- One of two cheeks that hang a tilting plate on its pivots and stop it at both ends of travel.
- Datum: pivot centre; a points forwards, b up.
- The tilting plate's edge covers a = 9.1 to 15.45, b = -18.4 to 38.0. It has M2.5 threads at a = 12.3, b = 33.4 and -13.8, for countersunk screws with 4.7 heads.
- A bought plastic pivot liner snaps into a 13.5 mm hole; its flanges are 2.4 apart.
- A fixed shoulder, 4.76 across, stands at a = 0, b = 17.9. Its head leaves 3.05 mm of room.
- Travel: the top tips forwards from -0.6 to 10.6 degrees.
- A hard thumb push puts 127 N on the shoulder.
- Laboratory air, wiped with solvents.
- 600 a year.

The liner fixes the thickness: 2.28 mm sheet fits between its flanges with 0.12 mm of play, and stays about 0.8 mm clear of the shoulder's head. I choose 304, laser-cut, because it resists solvents and gives the stops a harder face than aluminium would. The liner's hole has a 0.3 mm lead-in.

The stop is an arc slot on a 17.9 mm radius, 5.06 wide, so the shoulder has 0.15 mm on each side. The slot runs backwards from the shoulder, because the top tips forwards. Its ends are square, with 0.8 mm corners, so the shoulder meets a flat and the angle is exact. Each end lies 8.2 degrees past the scale: 0.6 of travel and 7.6 for half the shoulder.

The outline narrows behind the tilting plate and ends 9.9 mm behind the pivot, leaving 3.15 mm round the liner. Countersinks of 5.5 mm sink the screw heads.

CAD program (OpenSCAD, mm):

```openscad
// Left side plate.

$fn = 96;
eps = 0.01;

LEAD = 0.3;  // lead-in chamfer of the liner's hole
M2_5_CLEAR = 2.9;
STOP_D = 4.76;
SINK_D = 5.5;  // countersink of the M2.5 heads
BOLT_SQUARE = 47.14;
UPRIGHT_T = 15.2;
BLOCK_T = 20.6;
PLATE_GAP = 2.5;
PLATE_T = 6.35;
BLOCK_END = UPRIGHT_T + BLOCK_T;
PLATE_Z = BLOCK_END + PLATE_GAP;
FACE_Z = PLATE_Z + PLATE_T;
// the pivot lies CRANK below the middle of the tilting plate's edge; the scale runs from 0 to TILT degrees
PIVOT_Z = 29.2;
CRANK = 9.8;
TILT = 10;
OVERTRAVEL = 0.6;  // degrees past each end of the scale, so that zero and full stroke can be set
STOP_Y = 8.1;
PLATE_H = 56.4;
SIDE_T = 2.28;
SIDE_BACK = 9.9;
SIDE_KNEE = 16;
SIDE_R = 8;
SLOT_W = STOP_D + 0.3;
SLOT_CORNER_R = 0.8;
LINER_D = 13.5;
SIDES = [-1, 1];

// A hole down from z = 0, with a lead-in.
module bore(d, depth, lead = 0) {
    translate([0, 0, -depth - eps])
        cylinder(d = d, h = depth + 2 * eps);
    if (lead > 0)
        translate([0, 0, -lead])
            cylinder(r1 = d / 2, r2 = d / 2 + lead + eps, h = lead + eps);
}

// Outline of the left side plate, from its pivot.
module side_outline() {
    front = FACE_Z - PIVOT_Z;
    edge = PLATE_Z - PIVOT_Z;
    turn = atan2(edge + SIDE_BACK, PLATE_H / 2 - SIDE_KNEE);  // between the back and the slanted edges
    hull() {
        translate([edge, CRANK - PLATE_H / 2])
            square([front - edge, PLATE_H]);
        for (k = SIDES)
            translate([SIDE_R - SIDE_BACK, CRANK + k * (SIDE_KNEE - SIDE_R * tan(turn / 2))])
                circle(SIDE_R);
    }
}

SIDE_HOLES = [for (k = SIDES) [PLATE_Z + PLATE_T / 2 - PIVOT_Z, CRANK + k * BOLT_SQUARE / 2]];
SLOT_R = STOP_Y + CRANK;
SLOT_PAST = OVERTRAVEL + asin(STOP_D / 2 / SLOT_R);  // the slot's square ends are the plate's stops

function arc(r, from, to, steps = 24) =
    [for (i = [0 : steps]) let (a = from + (to - from) * i / steps) r * [cos(a), sin(a)]];

module slot() {
    from = 90 - SLOT_PAST;
    to = 90 + TILT + SLOT_PAST;
    offset(r = SLOT_CORNER_R) offset(delta = -SLOT_CORNER_R)
        polygon(concat(arc(SLOT_R + SLOT_W / 2, from, to),
                       arc(SLOT_R - SLOT_W / 2, to, from)));
}

difference() {
    linear_extrude(SIDE_T)
        side_outline();
    translate([0, 0, -eps])
        linear_extrude(SIDE_T + 2 * eps)
            slot();
    translate([0, 0, SIDE_T])
        bore(LINER_D, SIDE_T, LEAD);
    for (p = SIDE_HOLES)
        translate([p.x, p.y, SIDE_T])
            bore(M2_5_CLEAR, SIDE_T, (SINK_D - M2_5_CLEAR) / 2);
}
```
